A drone's battery hangs under a flat plate, strapped on. One of these at each end keeps it from sliding when the drone hits something. Depths are measured down from the plate's underside, lengths outward from the plane where the battery's end comes to rest; mm.

- Battery: 36 wide, from 2 to 44 deep, 230 g.
- Two 2.9 x 13 thread-forming screws come down through the 4 mm plate, 28 apart, 3.5 from the battery's end.
- At the rear a balance plug lies against the battery from 33 deep downward; leave it free. A power socket begins 9 from the battery's end.
- At the front a 100 g camera may be strapped to the stop.
- Worst case, a nose-down fall of 1 m: about 240 N from the battery at 23 deep and 100 N from the camera at 16 deep, estimated.
- Light, same piece at both ends, 4,000 a year.

The stop is a short bracket loaded at right angles to its face, and it should weigh little. An open truss, injection moulded in 30% glass-filled PA6, gives a broad face with little plastic.

It is 36 mm wide like the battery, 7 mm thick, which stays clear of the socket, and 32 mm deep, which ends 1 mm above the balance plug.

The two loads tip it with 240 × 23 + 100 × 16 = 7,120 N mm about its outer top edge. The screws lie 3.5 mm from that edge, so each pulls about 1,020 N. They enter 9 mm of plastic, about three diameters; a pull test should confirm the hold.

Beside the upper window two columns remain, each 7.5 x 7 mm. They carry 6,440 N mm there, so 6,440/122 = 53 MPa. Below, triangular windows leave slanting struts, with rounded corners. The struts hang from a rail only 2 mm high, which twists and passes on little. So the two side strips carry nearly all of the 240 × 11.5 + 100 × 4.5 = 3,210 N mm at 11.5 deep. Strips 2 mm wide would bear up to 3,210/33 = 97 MPa. Moist PA6-GF30 breaks at about 110 MPa, which would leave too little reserve for an estimated load. The strips are therefore 4 x 7 mm each, which gives 3,210/65 = 49 MPa. The windows draw in the direction of the thickness with half a degree of draft; a slide forms the screw holes from above.

CAD program (CadQuery, mm):

```python
"""Battery stop. A truss under the plate, one at each end of the battery. Its top edge is y = 0, and z = 0 the face that the battery bears on."""

import cadquery as cq

DRAFT = 1
PILOT_2_9 = 2.4
STOP_SIZE, STOP_WALL = (36, 32, 7), 2
STOP_RAIL, STOP_SCREW_PITCH, STOP_HOLE_DEPTH = 11.5, 28, 10
STOP_STRIP = 4  # width of the side strips, which carry nearly all the bending below the rail


def stop_holes():
    return (
        cq.Workplane("XZ")
        .center(0, STOP_SIZE[2] / 2)
        .rarray(STOP_SCREW_PITCH, 1, 2, 1)
        .circle(PILOT_2_9 / 2)
        .extrude(STOP_HOLE_DEPTH, taper=DRAFT / 2)
    )


width, height, depth = STOP_SIZE
side, foot, rail = width / 2 - STOP_WALL, STOP_WALL - height, -STOP_RAIL
inner, edge = 1.5 * STOP_WALL, width / 2 - STOP_STRIP
toe = rail + (foot + STOP_WALL - rail) * (edge - inner) / (side - inner)  # on the slanting strut's edge

plan = (
    cq.Sketch()
    .push([(0, -height / 2)])
    .rect(width, height)
    .reset()
    .vertices("<Y")
    .fillet(STOP_WALL)
)
windows = (
    cq.Sketch()
    .polygon([(edge, rail), (inner, rail), (edge, toe), (edge, rail)])
    .polygon([(-edge, rail), (-edge, toe), (-inner, rail), (-edge, rail)])
    .polygon([(0, rail), (STOP_WALL / 2 - side, foot), (side - STOP_WALL / 2, foot), (0, rail)])
    .push([(0, rail / 2)])
    .rect(STOP_SCREW_PITCH - depth, STOP_RAIL - 2 * STOP_WALL)
    .reset()
    .vertices()
    .fillet(STOP_WALL / 2)
)

stop = (
    cq.Workplane("XY")
    .placeSketch(plan)
    .extrude(depth, taper=DRAFT / 2)
    .cut(cq.Workplane("XY").placeSketch(windows).extrude(depth, taper=-DRAFT / 2))
    .cut(stop_holes())
)

result = stop
```
